- Closes a hollow column at the top and carries a chain hoist.
- Datum: column centre, y to the rear. Column: 400 (x) by 300 outside, walls 10.
- Lugs beside the column have M16 threads at x = ±220, y = 52 and 108.
- Hoist foot: 226 x 250, 30 thick, with four holes for M16 at x = ±94, y = -15 and -215.
- Chains, 62 over their pins and 24 deep, hang at x = ±150: one pair in front at y = -184, one pair down into the column at y = -46.
- Load: front chains 8.5 kN, rear chains 5.5 kN, hoist 1.2 kN. An overload cut-off lets the front rise by 5 kN.
- Two ribs, 10 thick, will be welded below, in front of the column, at x = ±110.
- It must come off, so that carriage and counterweight can be lifted out.
- 60 a year.

The hoist reaches 90 mm past the column's face, between the two front chains. The plate follows it with a tongue 230 wide, which passes the chain pins by 4 mm on each side. The rest is 500 x 330.

In normal work the hoist's front bolts press with about 8.6 kN, 65 mm in front of the column. That bends the 20 mm tongue to 36 MPa even without its ribs; at the overload cut-off it is 54. S235 is enough.

The sum of the loads falls about 20 mm behind the column's front face, and still 8 mm behind it at the cut-off, so the plate lies on the walls under its own load. The four bolts at the sides only secure it, and it lifts off when they are out.

Two openings of 74 x 40 let the rear chains down with 6 mm to spare at the pins. The hoist's holes are tapped M16 in the plate, as the rear pair lies over the closed column, where nobody can hold a nut. The outline is laser-cut, with corners rounded by 4.

The model, in build123d:

```python
"""Top plate. It bears on the walls and is bolted, so that carriage and counterweight go in and come out at the top."""

import math
from build123d import *

COLUMN_W = 400
TOP_W, TOP_D, TOP_T, TONGUE_W, TONGUE_Y = 500, 330, 20, 230, -240
TOP_LUG_W = 40
TOP_LUG_Y = 80
TOP_BOLT_PITCH = 56
TOP_BOLTS = [(i * (COLUMN_W + TOP_LUG_W) / 2, TOP_LUG_Y + j * TOP_BOLT_PITCH / 2) for i in (-1, 1) for j in (-1, 1)]
CHAIN_X = 150
CHAIN_PITCH = 25.4
SPROCKET_TEETH = 17
SPROCKET_R = CHAIN_PITCH / 2 / math.sin(math.pi / SPROCKET_TEETH)
HOIST_Y = -115
HOIST_BOLTS = [(i * 94, j * 100) for i in (-1, 1) for j in (-1, 1)]
REAR_CHAIN_Y = HOIST_Y + SPROCKET_R
TIE_RODS = [(s * CHAIN_X, REAR_CHAIN_Y) for s in (-1, 1)]
CLEAR = {5: 5.5, 6: 6.6, 8: 9, 10: 11, 12: 13.5, 16: 17.5, 20: 22}
CUT = Mode.SUBTRACT


def holes(d, points):
    with Locations(*points):
        Circle(d / 2, mode=CUT)


def field(x0, x1, y0, y1, mode=Mode.ADD):
    with Locations(((x0 + x1) / 2, (y0 + y1) / 2)):
        Rectangle(abs(x1 - x0), abs(y1 - y0), mode=mode)


with BuildPart() as p:
    with BuildSketch() as s:
        Rectangle(TOP_W, TOP_D)
        field(-TONGUE_W / 2, TONGUE_W / 2, TONGUE_Y, 0)
        fillet(s.vertices(), 4)
        with Locations(*TIE_RODS):
            RectangleRounded(74, 40, 6, mode=CUT)  # chain ways
        holes(16, [(x, HOIST_Y + y) for x, y in HOIST_BOLTS])
        holes(CLEAR[16], TOP_BOLTS)
    extrude(amount=TOP_T)

result = p.part
```
